Design the piece that closes the neck of an angle seat valve, houses the stem packing and carries the actuator. Heights run up the stem from the neck's top face.

- Neck: 38 mm across, threaded M33 × 1.5 down to -13.75. A graphite ring, 28 × 31.5 × 2 mm, at -16 must be pressed to 1.6 mm.
- The lifted plug reaches -18.9.
- Packing: 16 mm across, from -15 up. A wiper's 11.4 mm nose reaches down to -17.5. The packing's 260 N spring spans 5.8 to 28.5; leakage must show outside from there.
- Retainer: M18 × 1 shank, 7 mm long, under a head at 47.8.
- Below that, the actuator's 5 mm plastic floor, with a 22 mm hole and, in its underside, a 27.6 mm recess 1.3 mm deep, turns with 0.3 mm play on a 23 × 2 mm O-ring, pulled up by 510 N. Keep it cool.

PN16, steam and alcohol to 180 °C; unscrewed for inspection. 6,000 a year.

Flange, spanner hexagon, slim tube and shelf follow each other on one axis, and turning them from bar would waste most of it. I cast the bonnet in 316 by the lost-wax process and turn only the working faces.

The flange lands on the neck metal to metal. That leaves the graphite exactly 1.6 mm, however hard the 21 mm hexagon is tightened. The neck is 316 too, and dry threads of this steel can seize, so that the bonnet would no longer unscrew for inspection. I therefore have the M33 thread coated with an anti-seize paste that stands steam at 180 °C, at the first fitting and again after each inspection. The graphite seals below the thread, and so keeps the medium from the paste.

A 20 mm tube with 2 mm walls carries the shelf 42.5 mm above the neck, so less heat reaches the plastic. The 21.8 mm spigot stands 5.3 mm above the shelf. The retainer tightens on the spigot, and the 5 mm floor keeps its 0.3 mm of play.

Two 2.5 mm leak holes lead outside from a 16.5 mm undercut round the spring, so the packing passes no cut edge on its way in. Main and packing springs together pull on the tube with 770 N; over its weakest 87 mm², just under the shelf, that is 9 MPa.

CAD program (build123d, mm):

```python
"""Bonnet."""

from build123d import *

NECK_TOP_D = 38
CHAMBER_D = 28
BONNET_THREAD = 33  # coated with anti-seize paste before each fitting, as the neck is 316 too
BONNET_PITCH = 1.5
GASKET_DEPTH = 16
GASKET_D = BONNET_THREAD - BONNET_PITCH
GASKET_T = 1.6
BONNET_FLANGE_T, BONNET_AF, BONNET_HEX_TOP, TUBE_D = 2.5, 21, 10, 20
SHELF_D, SHELF_T, SHELF_TOP = 31, 2, 42.5
LEAK_D, LEAK_HOLES = 2.5, (18.8, 26.8)
BONNET_NOSE, BONNET_THREAD_END, SPIGOT_D = -17.5, -9.5, 21.8  # the thread ends 3 pitches short of the tap's tip
FLOOR_T = 5
HEAD_PLAY = 0.3
SPIGOT_TOP = SHELF_TOP + HEAD_PLAY + FLOOR_T
PACKING_D, PACKING_FLOOR, NOSE_HOLE_D = 16, -15, 12
RETAINER_THREAD = 18
RETAINER_PITCH = 1
TUBE_THREAD_END = 39.8


def outline(points):
    """Half section of a round piece from corners (diameter, height) or (diameter, height, corner radius)."""
    with BuildSketch(Plane.XZ) as half:
        Polygon(*[(d / 2, z) for d, z, *_ in points], align=None)
        for d, z, radius in (p for p in points if len(p) == 3):
            fillet(half.vertices().sort_by_distance((d / 2, z, 0))[0], radius)
    return half.sketch


PILOT_D, GASKET_FACE = GASKET_D - 0.2, GASKET_T - GASKET_DEPTH
BONNET_LOWER = [(CHAMBER_D - 1.2, BONNET_NOSE), (CHAMBER_D - 0.2, BONNET_NOSE + 0.5), (CHAMBER_D - 0.2, GASKET_FACE), (PILOT_D, GASKET_FACE),
                (PILOT_D, BONNET_THREAD_END), (BONNET_THREAD, BONNET_THREAD_END + 0.85)]
BONNET_RELIEF = (BONNET_THREAD - 2.2, 2.5)
BONNET_TUBE = [(TUBE_D, BONNET_FLANGE_T), (TUBE_D, SHELF_TOP - SHELF_T, 2), (SHELF_D, SHELF_TOP - SHELF_T, 1)]
BONNET_TOP = [(SPIGOT_D - 1, SPIGOT_TOP), (SPIGOT_D, SPIGOT_TOP - 0.5), (SPIGOT_D, SHELF_TOP), (SHELF_D, SHELF_TOP)]
RETAINER_MINOR = RETAINER_THREAD - RETAINER_PITCH
PACKING_MOUTH = [(RETAINER_MINOR, TUBE_THREAD_END - 1.2), (PACKING_D, TUBE_THREAD_END - 2.4)]
LEAK_RELIEF = [(PACKING_D, LEAK_HOLES[1] + 2.4), (PACKING_D + 0.5, LEAK_HOLES[1] + 1.4), (PACKING_D + 0.5, LEAK_HOLES[0] - 1.4), (PACKING_D, LEAK_HOLES[0] - 2.4)]


def bonnet_blank(points):
    """The bonnet's solid outside, with its spanner flats."""
    with BuildPart() as blank:
        revolve(outline(points), Axis.Z)
        with BuildSketch(Plane.XY.offset(BONNET_FLANGE_T)) as hexagon:
            RegularPolygon(BONNET_AF / 2, 6, major_radius=False, rotation=30)
            fillet(hexagon.vertices(), 1.5)
        extrude(amount=BONNET_HEX_TOP - BONNET_FLANGE_T)
        flange, crown = (blank.faces().filter_by(Plane.XY).filter_by_position(Axis.Z, z - 0.1, z + 0.1)[0] for z in (BONNET_FLANGE_T, BONNET_HEX_TOP))
        fillet(flange.inner_wires()[0].edges(), 0.6)
        fillet(crown.outer_wire().edges(), 0.4)
    return blank.part


relief_d, relief_w = BONNET_RELIEF
outside = [*BONNET_LOWER, (BONNET_THREAD, -relief_w), (relief_d, -relief_w), (relief_d, 0), (NECK_TOP_D, 0), (NECK_TOP_D, BONNET_FLANGE_T, 1), *BONNET_TUBE, *BONNET_TOP[::-1]]
inside = [(RETAINER_THREAD, SPIGOT_TOP), (RETAINER_THREAD, TUBE_THREAD_END), (RETAINER_MINOR, TUBE_THREAD_END), *PACKING_MOUTH, *LEAK_RELIEF,
          (PACKING_D, PACKING_FLOOR + 0.6), (PACKING_D - 0.5, PACKING_FLOOR + 0.6), (PACKING_D - 0.5, PACKING_FLOOR), (NOSE_HOLE_D, PACKING_FLOOR), (NOSE_HOLE_D, BONNET_NOSE)]
with BuildPart() as bonnet:
    add(bonnet_blank([(0, BONNET_NOSE), *outside, (0, SPIGOT_TOP)]))
    revolve(outline([(0, SPIGOT_TOP), *inside, (0, BONNET_NOSE)]), Axis.Z, mode=Mode.SUBTRACT)
    with BuildSketch(Plane.YZ), Locations(*[(0, z) for z in LEAK_HOLES]):
        Circle(LEAK_D / 2)
    extrude(amount=TUBE_D, mode=Mode.SUBTRACT)

result = bonnet.part
```
